This part closes the top and sides of a 1U rack shelf holding three fan-cooled rectifiers. Positions are in mm from the middle of the shelf's front edge at its underside: x right, y back, z up.

- The base inside it is 434.08 wide, with walls up to z 35.5 that start at y 2.42 and drop to z 6 between y 180 and 247.
- Units 38.3 high stand on a floor at z 1.21, with about 0.5 play above and below; they enter through a mouth 427 wide.
- M3 screws from above: x −163.4, −37.7 and 88 at y 22 and 121; x −119, −50, 19 and 209 at y 255. One M3 each side at y 110, z 20.85. All flush.
- Rack ears lie on the sides: M4 at (y, z) 11.5, 20.85; 40, 13.85; 40, 27.85.
- Side bonding screws, M3, y 255.5: z 28.85 earths this part, z 12.85 must reach the base.
- Side air outlets behind the units; no 6 mm rod.
- Depth 261.6; 3,000 a year; white.

The units' height and play put the roof's underside at z 40.49; 1.21 mm of aluminium 5052 brings the top to 41.7. The sheet is punched outside up, folded on a brake and powder coated white.

Skirts run down to z 2 and lap the base with 0.25 mm play a side. At the front, returns 5 mm wide cover the ends of the base's walls and leave the 427 mm mouth. The roof starts 2.42 mm back, behind the returns' bends.

Each skirt has 55 vents, 5 mm square at 6 mm pitch, where the base's wall is low. The roof has none.

Countersinks are 0.8 mm deep, two thirds of the sheet, so an undercut head still clamps on metal. They are masked from the paint, as are the seats of the two upper bonding washers, which need bare aluminium. A notch at each lower rear corner lets the lower bonding screws bear directly on the base.

CAD program (FreeCAD, mm):

```python
"""Cover."""

import math

import FreeCAD as App
import Part
from FreeCAD import Vector

WIDTH, DEPTH, HEIGHT = 437, 261.6, 41.7
T = 1.21
MID = HEIGHT / 2
SETBACK = 2 * T  # the roof begins behind the bends of the front returns
RETURN = 5
MOUTH = WIDTH - 2 * RETURN
SKIRT_FOOT = 2
RETURN_TOP = 39
EAR_HOLES = [(11.5, 0), (40, -7), (40, 7)]  # y, z
BAY_PITCH, FIRST_WEB = 125.7, -158.4
DIVIDER_HOLE = 5
WEB_X = [FIRST_WEB + i * BAY_PITCH for i in range(3)]
M3_CLEAR = 3.4
M4_CLEAR = 4.5
SINK_D = 5.5
SINK_HOLE = 3.9
ROW_Y, REAR_Y, REAR_X = (22, 121), 255, (-119, -50, 19, 209)
SIDE_Y = 110
SCREW_XY = [(x - DIVIDER_HOLE, y) for x in WEB_X for y in ROW_Y] + [(x, REAR_Y) for x in REAR_X]
VENT, VENT_PITCH, VENT_ROWS, VENT_TOP = 5, 6, 5, 33.1  # the middle of the top row
SIDE_VENT_Y = 183.5
SIDE_COLUMNS = 11
BOND_Y, BOND_OFF, BOND_NOTCH = 255.5, 8, (250, 18)  # the upper screws bite into the cover, the lower ones, in its notches, into the base


def channel(width, legs, t, length):
    """U section by its outside sizes: the back on y = 0, the legs toward +y."""
    w = width / 2

    def line(x1, y1, x2, y2):
        return Part.makeLine(Vector(x1, y1, 0), Vector(x2, y2, 0))

    def bend(side, r):
        x, y, m = w - 2 * t, 2 * t, r * math.sqrt(0.5)
        return Part.Arc(
            Vector(side * (x + r), y, 0),
            Vector(side * (x + m), y - m, 0),
            Vector(side * x, y - r, 0),
        ).toShape()

    profile = Part.Wire([
        line(-w, legs, -w, 2 * t),
        bend(-1, 2 * t),
        line(-w + 2 * t, 0, w - 2 * t, 0),
        bend(1, 2 * t),
        line(w, 2 * t, w, legs),
        line(w, legs, w - t, legs),
        line(w - t, legs, w - t, 2 * t),
        bend(1, t),
        line(w - 2 * t, t, -w + 2 * t, t),
        bend(-1, t),
        line(-w + t, 2 * t, -w + t, legs),
        line(-w + t, legs, -w, legs),
    ])
    return Part.Face(profile).extrude(Vector(0, 0, length))


def side_holes(places, d):
    """Holes through both sides at places (y, z)."""
    return [
        Part.makeCylinder(d / 2, WIDTH, Vector(-WIDTH / 2, y, z), Vector(1, 0, 0))
        for y, z in places
    ]


def countersink(place, inward):
    """A screw hole with its 90 degree sink, from the outer face at place."""
    hole = Part.makeCylinder(SINK_HOLE / 2, 2 * T, place, inward)
    return hole.fuse(Part.makeCone(SINK_D / 2, 0, SINK_D / 2, place, inward))


cover = channel(WIDTH, HEIGHT - SKIRT_FOOT, T, DEPTH - SETBACK)
cover.Placement = App.Placement(Vector(0, SETBACK, HEIGHT), App.Rotation(Vector(1, 0, 0), -90))

# front returns
returns = channel(WIDTH, 2 * SETBACK, T, RETURN_TOP - SKIRT_FOOT)
returns.translate(Vector(0, 0, SKIRT_FOOT))
mouth = Part.makeBox(MOUTH, T, HEIGHT, Vector(-MOUTH / 2, 0, 0))
cover = cover.fuse(returns.cut(mouth)).removeSplitter()

vents = [
    Part.makeBox(
        WIDTH, VENT, VENT,
        Vector(
            -WIDTH / 2,
            SIDE_VENT_Y + column * VENT_PITCH - VENT / 2,
            VENT_TOP - row * VENT_PITCH - VENT / 2,
        ),
    )
    for column in range(SIDE_COLUMNS)
    for row in range(VENT_ROWS)
]
notch_y, notch_z = BOND_NOTCH
notches = Part.makeBox(WIDTH, DEPTH, HEIGHT, Vector(-WIDTH / 2, notch_y, notch_z - HEIGHT))
cover = cover.cut(vents).cut(notches)

sinks = [countersink(Vector(x, y, HEIGHT), Vector(0, 0, -1)) for x, y in SCREW_XY]
for side in (-1, 1):
    sinks.append(countersink(Vector(side * WIDTH / 2, SIDE_Y, MID), Vector(-side, 0, 0)))
cover = cover.cut(sinks)

cover = cover.cut(side_holes([(y, MID + z) for y, z in EAR_HOLES], M4_CLEAR))
cover = cover.cut(side_holes([(BOND_Y, MID + BOND_OFF)], M3_CLEAR))

result = cover.removeSplitter()
Part.show(result)
```
